An isolator's hand lever turns 90° each way from open, but its rotor may turn only 60°. This gear on the rotor's shaft makes the difference and also limits the swing.

- It meshes with a pinion of 44 teeth, module 2, pressure angle 20°, 12 mm wide, with its shaft 110 mm away.
- It is fixed for good on a steel hub of 28 mm diameter.
- A fixed Ø12 stop pin runs parallel to the shaft, 45 mm from its centre and 168° round from the line to the pinion. It passes right through the wheel's plane and must end the swing at 60° either side of open.
- In the open position a tooth points at the pinion.
- The lever takes 30 N m, which is 45 N m at this wheel, and all of it may press on the stop.
- Spacers leave a radius of 90 mm free.
- 2000 operations by hand, indoors; 600 wheels a year.

Going from 90° to 60° takes a ratio of 2:3, so 44 teeth on the pinion call for 66 here. At module 2 that gives a pitch diameter of 132 mm and the required 110 mm between shafts.

The tooth force is 30 N m/0.044 m = 680 N. On teeth 12 mm wide it bends them with about 680/(12 × 2 × 0.42) = 67 MPa. S355 carries that unhardened, and it can be welded to the hub, for which the bore is 28.2 mm.

The stop is built into the wheel as a curved slot round the pin. It is 12.4 mm wide, so the pin runs freely and touches only at the ends, 120° apart. There the pin takes 45/0.045 = 1000 N. The slot leaves 12.3 mm of steel below the tooth roots.

Only about a third of the teeth ever mesh, but a hob cuts the full circle anyway. The blank, with bore and slot, is laser cut first. Wheel and hub are zinc plated together after welding.

The part in CadQuery (millimetres):

```python
"""Isolator wheel."""

import math
import cadquery as cq

THROW = 60  # from open to closed, and the other way to earth
WELD_PLAY = 0.2
HUB_D = 28
STOP_D = 12
GEAR_MODULE = 2
BACKLASH = 0.15
GEAR_T = 12
WHEEL_TEETH = 66
PINION_ANGLE = 192
WHEEL_STOP_R = 45


def polar(radius, angle, about=(0, 0)):
    return about[0] + radius * math.cos(math.radians(angle)), about[1] + radius * math.sin(math.radians(angle))


def arc_slot(radius, start, swing, pin, play=0.4):
    """A slot in which a pin swings freely through an angle and then meets the end."""
    spare = math.degrees(play / 2 / radius)
    first, middle, last = start + spare, start + swing / 2, start + swing - spare
    half = (pin + play) / 2
    inner, outer = radius - half, radius + half
    return (
        cq.Workplane("XY")
        .moveTo(*polar(outer, first))
        .threePointArc(polar(outer, middle), polar(outer, last))
        .threePointArc(polar(half, last + 90, polar(radius, last)), polar(inner, last))
        .threePointArc(polar(inner, middle), polar(inner, first))
        .threePointArc(polar(half, first - 90, polar(radius, first)), polar(outer, first))
        .close()
    )


def gear(teeth, module=GEAR_MODULE, backlash=BACKLASH, pressure=math.radians(20)):
    """Involute spur gear with a tooth on the x axis."""
    pitch = module * teeth / 2
    base, root, tip = pitch * math.cos(pressure), pitch - 1.25 * module, pitch + module
    radii = [max(base, root), pitch, tip]
    rolls = [math.acos(base / r) for r in radii]
    widths = [math.degrees((math.pi * module / 2 - backlash) / 2 / pitch + math.tan(pressure) - pressure - math.tan(a) + a) for a in rolls]
    outline = cq.Workplane("XY").moveTo(*polar(root, -widths[0]))
    for tooth in range(teeth):
        middle = 360 * tooth / teeth
        if base > root:
            outline = outline.lineTo(*polar(base, middle - widths[0]))
        outline = (
            outline
            .threePointArc(polar(pitch, middle - widths[1]), polar(tip, middle - widths[2]))
            .threePointArc(polar(tip, middle), polar(tip, middle + widths[2]))
            .threePointArc(polar(pitch, middle + widths[1]), polar(radii[0], middle + widths[0]))
        )
        if base > root:
            outline = outline.lineTo(*polar(root, middle + widths[0]))
        outline = outline.threePointArc(polar(root, middle + 180 / teeth), polar(root, middle + 360 / teeth - widths[0]))
    return outline.close()


wheel = (
    gear(WHEEL_TEETH)
    .extrude(GEAR_T)
    .faces(">Z")
    .workplane(origin=(0, 0, 0))
    .hole(HUB_D + WELD_PLAY)
    .cut(arc_slot(WHEEL_STOP_R, -PINION_ANGLE - THROW, 2 * THROW, STOP_D).extrude(GEAR_T))
)

result = wheel
```
